When a customer screws a hose fitting into our generator, the torque must not reach the copper line behind the port. Design the piece on the outside of the rear panel that prevents it.

Datum: midway between the two ports.
- Ports: brass hexagons, 22 mm across flats, at x = ±25, flats at top and bottom. They stand 17.5 mm out of the panel through 27 mm round holes, and their position varies by some tenths.
- Threads to hold on to: M4 at x = ±47.5, 2 mm above the ports.
- A drain spout, 10 wide and 1 thick, comes out at x = 0, 15 to 16 mm below the ports.
- Room: x from -55 to +58; air holes start 19.5 mm above, screw heads 17.7 mm below.

Load: 30 N·m on either port, either way. It may get wet. We build 500 a year.

The piece works as a fixed spanner: a flat plate with two hexagon holes. It is laser-cut from 4 mm mild steel, tumbled and zinc-plated against drips.

The holes measure 22.4 mm across flats, 0.2 mm clear on each side, so the plate slides over both ports. The price is 1.9 degrees of turn before it locks. At 30 N·m each corner then presses with about 30,000 / (6 x 6) = 830 N, which is why the plate is much thicker than a panel sheet.

The screws sit 95 mm apart and share the torque as 316 N each. Their holes are 5.5 mm for M4, so the plate can follow the ports before it is tightened.

At 108 x 34 mm it fits between the air holes and the screw heads, with 5.8 mm of steel above and below each hexagon. A notch 14 wide and 6 deep in the lower edge lets the spout through.

CAD program (CadQuery, mm):

```python
"""Port plate. Holds both ports' hexagons as a spanner would, so that the torque of a hose fitting goes into the panel.

The origin lies midway between the ports, on the panel's outer face. +Y points down, +Z out of the panel.
"""

import math

import cadquery as cq

CLEAR = {3: 3.4, 4: 4.5, 5: 5.5}
TIE_RODS = (-97.5, 97.5)
TUBE_R = 25
TUBE_Z = -2
WATER_OUT, WATER_X, WATER_IN = TUBE_R, 2 * TUBE_R, 3 * TUBE_R
PORT_HEX = 22
PORT_PLATE, PORT_PLATE_PITCH = (108, 34, 4), 2 * (TIE_RODS[1] - WATER_X)
SPOUT = (10, 9)

corner = (PORT_HEX / 2 + 0.2) / math.cos(math.pi / 6)
hexagon = (
    cq.Workplane("XY")
    .polyline(
        [
            (corner * math.cos(math.radians(a)), corner * math.sin(math.radians(a)))
            for a in range(0, 360, 60)
        ]
    )
    .close()
    .extrude(PORT_PLATE[2])
)

window = (
    cq.Workplane("XY", origin=(0, PORT_PLATE[1] / 2, 0))
    .rect(SPOUT[0] + 4, 12)
    .extrude(PORT_PLATE[2])
    .edges("|Z")
    .fillet(2)
)

plate = (
    cq.Workplane("XY")
    .box(*PORT_PLATE, centered=(True, True, False))
    .edges("|Z")
    .fillet(4)
    .cut(hexagon.translate((-(WATER_IN - WATER_OUT) / 2, 0, 0)))
    .cut(hexagon.translate(((WATER_IN - WATER_OUT) / 2, 0, 0)))
    .faces(">Z")
    .workplane(origin=(0, TUBE_Z, 0))
    .rarray(PORT_PLATE_PITCH, 1, 2, 1)
    .hole(CLEAR[5])
    .cut(window)
)

result = plate
```
